A drone's main board gives off 10 W, also when it stands in still air at 40 °C. Design the part that takes this heat out through the belly and carries what looks down there. Aircraft coordinates in mm: x port, y aft, z up.

- Board underside z 26.9. Hot modules at y -23.4, -8.5 and 22.4, faces at z 25.3, with pads of 18 x 12 x 1 mm to be squeezed to 0.8.
- Board screw heads, 3.2 across and 1.4 high, at (±16, -37) and (±16, 12).
- Bottom shell: opening 40.3 wide from y -63.65 aft; its floor beside it, top at z 23.4, is free to x ±21.1, but for screw wells 6 across at (±23.9, -36) and (±23.9, 11).
- Cameras at y -38.5 and 9: bezel 13.4 across, its back at z 24.1, then a 9 mm square body.
- Windows 23 x 8.6 x 1.2 with round ends at y -57.5 and 33, inner faces at z 22.5. Above the rear one a rangefinder, 14 x 5, hangs from the board down to z 23.3.
- Rubber feet 4.4 x 22 at (±17.3, 22), tops at z 23.4.

A blower feeds air in above from the front. Stay above z 20. 100,000 a year.

Heat has to spread from three spots, and the same part needs seats for six things. Die-cast A380 gives both in one shot.

The plate is 40 x 109.5 mm and 1.1 mm thick. Its top lies at z 24.5, which leaves the 0.8 mm for the pads. Four cups fit over the board's screw heads and touch the board, so they set that gap. Ledges out to x ±20.95 rest on the shell.

Thirteen fins, 2.2 mm high, run lengthwise. Their flanks add up to 26 x 2.2 x 109 mm = 62 cm² to the 44 cm² underside, before cut-outs. Twenty slots between the fins, round the cameras, let the blower's air out. There are none at x ±1.6 and ±4.7 behind the rear camera, where the pad at y 22.4 would shut them and lose contact.

In still air the plate can't do it alone. At a generous 10 W/m²K its 106 cm² give off 0.106 W/K, so 10 W would bring it to 40 + 10 / 0.106 = 134 °C, too hot for the modules. The blower must run whenever the board does and bring at least 0.3 L/s. In the 2.4 mm gap under the board this air takes up about 0.12 W/K more, and the plate settles at 40 + 10 / 0.226 = 84 °C at best. Pads of 3 W/mK add about 1.2 K/W x 3.3 W = 4 K, which puts the modules at 88 °C, and memory is commonly rated to 85 °C at most. So even with the blower the plate misses the 10 W in still air, and no change to it within the brief surely mends this. Fins down to z 20.1 would add 26 x 1.1 x 109 mm = 31 cm² and bring the modules to 40 + 10 / 0.257 + 4 = 83 °C at best, but still air hardly moves in gaps under 2 mm wide that open downward. The lead engineer has to choose: less than 10 W there, or a larger blower or a second way out for the heat. Until then the board must throttle there by its modules' temperature; at 5 W the plate would settle at 40 + 5 / 0.226 = 62 °C at best. Bare metal burns at a touch from about 65 °C, so the shell's designer is asked for a hot-surface mark, 12 mm high, ahead of the plate.

Each camera has a round seat for its bezel and a 9.06 mm square hole that keys its body. The pockets open downward with 1.5° of draft.

The part in FreeCAD (millimetres):

```python
"""Belly plate."""

import math
import FreeCAD as App
import Part
from FreeCAD import Vector

WALL = 1.1
DIE_DRAFT = 1.5
EYE_D = 13.4
EYE_BEZEL = 3
EYE_BODY = 9
EYE_PLAY = 0.06
SINK_X, SINK_Y, SINK_Z, FIN_Z = 20, (-63.5, 46), 23.4, 21.2
FINS, FIN_PITCH, FIN_W = 13, 3.15, 1.2
BELLY_EYE_Y, BELLY_EYE_Z, BELLY_WINDOW_Y, BELLY_WINDOW = (-38.5, 9), 22.1, (-57.5, 33), (23, 8.6)
BELLY_FOOT = (17.3, 22, 4.4, 22, 17.4)  # x, y, width, length, z of the sole
BOARD_SCREWS = [(16, -37), (16, 12)]
SINK_TAB_X, SINK_TABS = 20.95, [(-62, -41), (-31, 6), (16, 40)]  # rest on the bottom shell
SINK_SLOT = (1.5, 2.6)
MAIN_BOARD_Z = 26.9


def tan(degrees):
    return math.tan(math.radians(degrees))


def outline(plan, z):
    """A closed wire round the rectangle (x0, x1, y0, y1, corner radius)."""
    x0, x1, y0, y1, r = plan
    r = min(r, 0.48 * (x1 - x0), 0.48 * (y1 - y0))
    spots = [Vector(x0, y0, z), Vector(x1, y0, z), Vector(x1, y1, z), Vector(x0, y1, z)]
    if not r:
        return Part.makePolygon(spots + spots[:1])
    bends = []
    for k, here in enumerate(spots):
        before = (spots[k - 1] - here).normalize()
        after = (spots[(k + 1) % 4] - here).normalize()
        middle = here + (before + after) * (r * (1 - math.sqrt(0.5)))
        bends.append((here + before * r, middle, here + after * r))
    edges = []
    for bend, following in zip(bends, bends[1:] + bends[:1]):
        edges.append(Part.Arc(*bend).toShape())
        edges.append(Part.LineSegment(bend[2], following[0]).toShape())
    return Part.Wire(edges)


def inset(plan, by):
    """The rectangle with every side moved inward."""
    x0, x1, y0, y1, r = plan
    return x0 + by, x1 - by, y0 + by, y1 - by, max(r - 0.7 * by, 0.3) if r else 0


def prism(plan, z0, z1, draft=0.0):
    """The rectangle at z0 drawn to z1, growing smaller by the draft."""
    foot = outline(plan, z0)
    if not draft:
        return Part.Face(foot).extrude(Vector(0, 0, z1 - z0))
    return Part.makeLoft([foot, outline(inset(plan, abs(z1 - z0) * tan(draft)), z1)], True, True)


def slab(x0, x1, y0, y1, z0, z1, draft=0.0, r=0.0):
    return prism((x0, x1, y0, y1, r), z0, z1, draft)


def peg(x, y, d, z0, z1, draft):
    """A round pin, boss or hole, d across at z0."""
    high = abs(z1 - z0)
    (low, r_low), (_, r_high) = sorted([(z0, d / 2), (z1, d / 2 - high * tan(draft))])
    return Part.makeCone(r_low, r_high, high, Vector(x, y, low))


def pair(*solids):
    """Each solid and its twin on the other side."""
    return [twin for s in solids for twin in (s, s.mirror(Vector(0, 0, 0), Vector(1, 0, 0)))]


def both(places):
    return [(side * x, y) for x, y in places for side in (1, -1)]


def window_plan(y, grow=0.0):
    w, h = BELLY_WINDOW
    return -w / 2 - grow, w / 2 + grow, y - h / 2 - grow, y + h / 2 + grow, h / 2 + grow


def belly_foot_plan(grow=0.0):
    x, y, w, length, _ = BELLY_FOOT
    return x - w / 2 - grow, x + w / 2 + grow, y - length / 2 - grow, y + length / 2 + grow, 1


def air_slots():
    """Between the fins, round the downward cameras: x and the span in y."""
    (front, rear), r = BELLY_EYE_Y, EYE_D / 2 + 2
    for x in ((k - 3.5) * FIN_PITCH for k in range(8)):
        clear, long = (math.sqrt(r * r - x * x), SINK_SLOT[1]) if abs(x) < r else (4, 2 * SINK_SLOT[1])
        for y, way in ((front, -1), (rear, -1), (rear, 1)):
            if way < 0 or abs(x) > 2 * FIN_PITCH:  # a thermal pad lies close behind the rear camera
                yield x, sorted((y + way * clear, y + way * (clear + long)))


def make_belly_plate():
    """Heat sink of the main board. Its cups sit on the board, round the screw heads, and the bottom shell holds it there."""
    top, half = SINK_Z + WALL, (EYE_BODY + EYE_PLAY) / 2
    plate = slab(-SINK_X, SINK_X, *SINK_Y, SINK_Z, top, r=1)

    fins = [
        slab(x - FIN_W / 2 - 0.1, x + FIN_W / 2 + 0.1, SINK_Y[0] + 0.4, SINK_Y[1] - 0.2, SINK_Z, FIN_Z, 3)
        for x in ((k - FINS // 2) * FIN_PITCH for k in range(FINS))
    ]
    plate = plate.fuse(fins).removeSplitter()

    rims = [peg(0, y, EYE_D + 3.4, SINK_Z, FIN_Z, 3) for y in BELLY_EYE_Y]
    rims += [prism(window_plan(y, 1.4), SINK_Z, FIN_Z, 3) for y in BELLY_WINDOW_Y]
    plate = plate.fuse(rims).removeSplitter()

    plate = plate.fuse([peg(0, y, EYE_D + 2, top + 0.7, top, -3) for y in BELLY_EYE_Y]).removeSplitter()

    seats = [peg(x, y, 5.4, MAIN_BOARD_Z, top, -3) for x, y in both(BOARD_SCREWS)]
    seats += [slab(-SINK_TAB_X, SINK_TAB_X, *span, SINK_Z, top, r=0.8) for span in SINK_TABS]
    plate = plate.fuse(seats).removeSplitter()

    slots = [
        slab(x - SINK_SLOT[0] / 2, x + SINK_SLOT[0] / 2, *span, top, 20, -DIE_DRAFT, 0.6)
        for x, span in air_slots()
    ]
    plate = plate.cut(slots).removeSplitter()

    eyes = []
    for y in BELLY_EYE_Y:
        eyes.append(peg(0, y, EYE_D + 0.1, BELLY_EYE_Z + EYE_BEZEL - 1, 20, -DIE_DRAFT))
        eyes.append(slab(-half, half, y - half, y + half, top + 0.7, 22, -DIE_DRAFT))
    plate = plate.cut(eyes).removeSplitter()

    windows = [
        prism(window_plan(y, grow), z, 20, -DIE_DRAFT)
        for y in BELLY_WINDOW_Y
        for grow, z in ((0.05, FIN_Z + 1.3), (-1, top))
    ]
    plate = plate.cut(windows).removeSplitter()

    plate = plate.cut(pair(prism(belly_foot_plan(0.1), SINK_Z, 20, -DIE_DRAFT))).removeSplitter()
    screws = [peg(x, y, 3.4, MAIN_BOARD_Z, top + 0.4, 2) for x, y in both(BOARD_SCREWS)]
    return plate.cut(screws).removeSplitter()


result = make_belly_plate()
Part.show(result)
```
